Four of these a robot, 4,000 a year, grip small plastic mouldings by a rib 6 mm thick. Each is screwed to the inner side of a gripper jaw, whose face is 11 mm from the gripper's centre at mid stroke and moves 3 mm either way; the jaw is 10 mm high and has clearance holes for two M3 screws, 8 and 16 mm out from the gripper's face. The tip has to reach at least 80 mm from that face but not past 100, where the gripper gives 27 N, and should bend by less than 0.2 mm. Grip pads for later jobs need two M3 threads, 50 and 70 mm out.

The rib's face lies 3 mm from the centre and the jaw's at 11, so an 8 mm thick finger meets the rib at mid stroke and leaves 3 mm to open. That is a stock size of flat bar. 6061-T6, 8 by 12 mm, is sawn to 90 mm, drilled and tapped, with no other shaping.

The finger starts 2 mm out from the gripper, so its tip is at 92 mm. From the outer jaw screw to the tip is 76 mm. With 27 N there, the bend is 27 × 76³ / (3 × 69,000 × 512) = 0.11 mm. At that screw, where the 3 mm hole leaves 9 mm of width, the stress is 27 × 76 / (9 × 8² / 6) = 21 MPa.

All four holes are M3 and go right through, so one drill and one tap do the whole piece, and the pads' screws can enter from either side. The finger is the same on both faces and fits any of the four jaws.

CAD program (build123d, mm):

```python
"""Finger. X runs outward from its inner end, which is 2 mm out from the gripper's face; Y = 0 is the middle of its thickness, 7 mm from the gripper's centre at mid stroke."""

import math
from build123d import *

PITCH = {3: 0.5, 4: 0.7, 5: 0.8, 6: 1, 8: 1.25, 10: 1.5, 12: 1.75, 16: 2, 20: 2.5}
DRILL_POINT = 140
FINGER_SIZE, FINGER_HOLES, FINGER_PAD_HOLES = (90, 8, 12), (6, 14), (48, 68)


def spot(side, level, u=0, v=0):
    """The point (u, v) of the plane at that level: (y, z) across X, (x, z) across Y, (x, y) across Z."""
    return Vector({"X": (level, u, v), "Y": (u, level, v), "Z": (u, v, level)}[side[-1]])


def sign(side):
    return -1 if side[0] == "-" else 1


def turned(profile, side="+Z", centre=(0, 0)):
    """A solid of revolution about an axis along that side; profile: (radius, level)."""
    face = Face(Wire.make_polygon([spot(side, level, centre[0] + r, centre[1]) for r, level in profile]))
    return Solid.revolve(face, 360, Axis(spot(side, 0, *centre), spot(side, 1)))


FEATURES = []


def cut(tools, **feature):
    FEATURES.append(feature)
    add(tools, mode=Mode.SUBTRACT)


def point(d, angle=DRILL_POINT):
    return d / 2 / math.tan(math.radians(angle / 2))


def tap(side, top, m, depth, points, pitch=None, name="threads"):
    """Threads at their major diameter, drilled three pitches deeper."""
    pitch = pitch or PITCH[m]
    end, core = top - sign(side) * depth, round(m - pitch, 1)
    bottom = end - sign(side) * 3 * pitch
    profile = [(0, bottom - sign(side) * point(core)), (core / 2, bottom), (core / 2, end), (m / 2, end), (m / 2, top), (0, top)]
    cut([turned(profile, side, p) for p in points], kind="tap", side=side, top=top, end=end, bottom=bottom, m=m, pitch=pitch, core=core, points=points, name=name)


length, w, h = FINGER_SIZE
with BuildPart() as finger:
    with BuildSketch(Plane.YZ):
        Rectangle(w, h)
    extrude(amount=length)
    tap("+Y", w / 2, 3, w + 1, [(x, 0) for x in FINGER_HOLES], name="jaw screws")
    tap("+Y", w / 2, 3, w + 1, [(x, 0) for x in FINGER_PAD_HOLES], name="threads for grip pads")

result = finger.part
```
